Two upright sensor cans, 50 mm in diameter and 72 apart, stand side by side in a flooded towed body and are gripped against a fixed rack; this is the loose half that closes on them. The rack is 30 high, has a half-round seat for each can and stops 1 mm short of the plane through both cans' axes, with M6 threads 18 deep in that face at −72, 0 and +72 from the midpoint between the cans. One can is titanium and weighs 0.6 kg, the other plastic and 0.7 kg; neither may be scratched, the titanium one must not touch bare stainless steel, and the screws are M6 × 60 with flanged heads. Five a year.

The grip should be soft, insulating and proof against sea water, so the clamp is milled from acetal plate. At five a year a mould makes no sense.

Two half-round seats of 50 mm match the cans. The clamp also stops 1 mm short of the cans' centre plane, which leaves 2 mm between the halves. The screws therefore pull on the cans and not on a closed joint.

It is 30 mm high like the rack and 172 mm long. Behind each can 19 mm of plastic remains, to stay stiff between the screws. One screw stands between the cans and one outside each, in plain 6.6 mm holes. Each M6 × 60 passes 43 mm of clamp and the gap, and has 15 mm left for the rack's thread.

Acetal creeps, and it shrinks in the cold. The grip can slacken, so the screws need checking in service.

CAD program (FreeCAD, mm):

```python
"""Sensor clamp."""

import FreeCAD as App
import Part
from FreeCAD import Vector

CLAMP_GAP = 1
SENSOR_D = 50
SENSOR_YS = [-36, 36]
RACK_T = 30
RACK_HALF = 86
RACK_DEPTH = 44
RACK_SCREW_YS = [-72, 0, 72]
CLEAR = {3: 3.4, 4: 4.5, 5: 5.5, 6: 6.6, 8: 9, 10: 11, 12: 13.5, 16: 17}

clamp = Part.makeBox(RACK_DEPTH - CLAMP_GAP, 2 * RACK_HALF, RACK_T,
                     Vector(CLAMP_GAP, -RACK_HALF, 0))
sensors = [Part.makeCylinder(SENSOR_D / 2, RACK_T, Vector(0, y, 0)) for y in SENSOR_YS]
screws = [Part.makeCylinder(CLEAR[6] / 2, RACK_DEPTH, Vector(RACK_DEPTH, y, RACK_T / 2), Vector(-1, 0, 0))
          for y in RACK_SCREW_YS]

result = clamp.cut(sensors + screws)
Part.show(result)
```
